A lifting carriage climbs between two posts and carries a 5 t coil far out in front. This is one post; its partner faces it.

Heights are from the post's foot, depth from its back face.
- Rollers, 179 in diameter and 43 wide, run inside the post, centred about 53 from the back. They push forward and backward with 35 kN each, 700 apart in height.
- The carriage's side plate passes 95 from the back.
- The post is bent by about 25 kNm, half of the coil's moment.
- End stops, 50 mm square bars, are held from both sides by M16 screws, 55 from the back, at heights 795.5 and 3,224.5.
- A lifting pin needs a 40 mm hole at height 3,170.
- Plates are welded to the outside. One, a 15 mm gusset, stands on the flange away from the coil, 70 to 85 from the back, from height 3,100 to 3,175.
- Height 3,250; 24 a year.

Rollers that push both ways need two facing tracks, and a channel gives both in one piece. Rolled mast channel in S355 comes with tracks straight enough to run on, so it is only sawn to 3,250 mm and drilled. A channel welded from plates would warp and need milling.

The section is 230 mm deep and 85 wide, with 25 mm walls. Inside it leaves 180 for the 179 mm rollers, and its open edge stays 10 mm from the carriage.

Bending gives 25e6 x 115/57e6 = 50 MPa. Locally a roller presses on the flange 28 mm from its root; if 150 mm of flange shares that, it sees about 64 MPa, which is why the walls are thick.

The holes pass through both flanges: 17.5 mm for the stops' screws and 40 for the lifting pin, which is near the top, above the rollers' track. The lifting hole reaches 75 mm from the back, and the gusset starts at 70: at its height of 3,175 it covers up to 5 mm of the hole, and a full-size pin cannot pass. Moving the hole toward the back is no cure, for the 45 mm between the back wall and the gusset leave only 5 to spare, too little for the gusset's weld. So I ask the gusset's designer to make it 40 mm tall instead of 75. It then ends at height 3,140, 10 mm below the hole, and the pin passes over it.

CAD program (OpenSCAD, mm):

```openscad
// Upright.

$fn = 96;

CLEAR_16 = 17.5;  // clearance hole for M16: ISO 273, medium

EYE_D = 40;
ROLLER_D = 179;
MAST_HALF = 410;
MAST_D = 230;
MAST_W = 85;
MAST_T = 25;
MAST_FOOT = 240;
MAST_TOP = 3490;
LIFT_DOWN = 1100;
LIFT_UP = 400;
ROLLER_Z = [2250, 2950];  // the carriage's rollers
STOP_BAR = 50;
STOP_BAR_X = 355;
LIFT_STOPS = [
    ROLLER_Z[0] - LIFT_DOWN - (ROLLER_D + STOP_BAR) / 2,
    ROLLER_Z[1] + LIFT_UP + (ROLLER_D + STOP_BAR) / 2
];
MAST_EYE_Z = 3410;

eps = 0.1;

// hole along x, through both flanges
module bore(d, z) {
    translate([-MAST_D / 2 - eps, MAST_HALF - STOP_BAR_X, z - MAST_FOOT])
        rotate([0, 90, 0])
            cylinder(d = d, h = MAST_D + 2 * eps);
}

// rolled mast channel; its back is at y = 0
module upright() {
    difference() {
        linear_extrude(height = MAST_TOP - MAST_FOOT)
            difference() {
                translate([-MAST_D / 2, 0])
                    square([MAST_D, MAST_W]);
                translate([MAST_T - MAST_D / 2, MAST_T])
                    square([MAST_D - 2 * MAST_T, MAST_W - MAST_T + eps]);
            }
        for (z = LIFT_STOPS)
            bore(CLEAR_16, z);
        bore(EYE_D, MAST_EYE_Z);  // lifting eye, above the rollers' track
    }
}

upright();
```
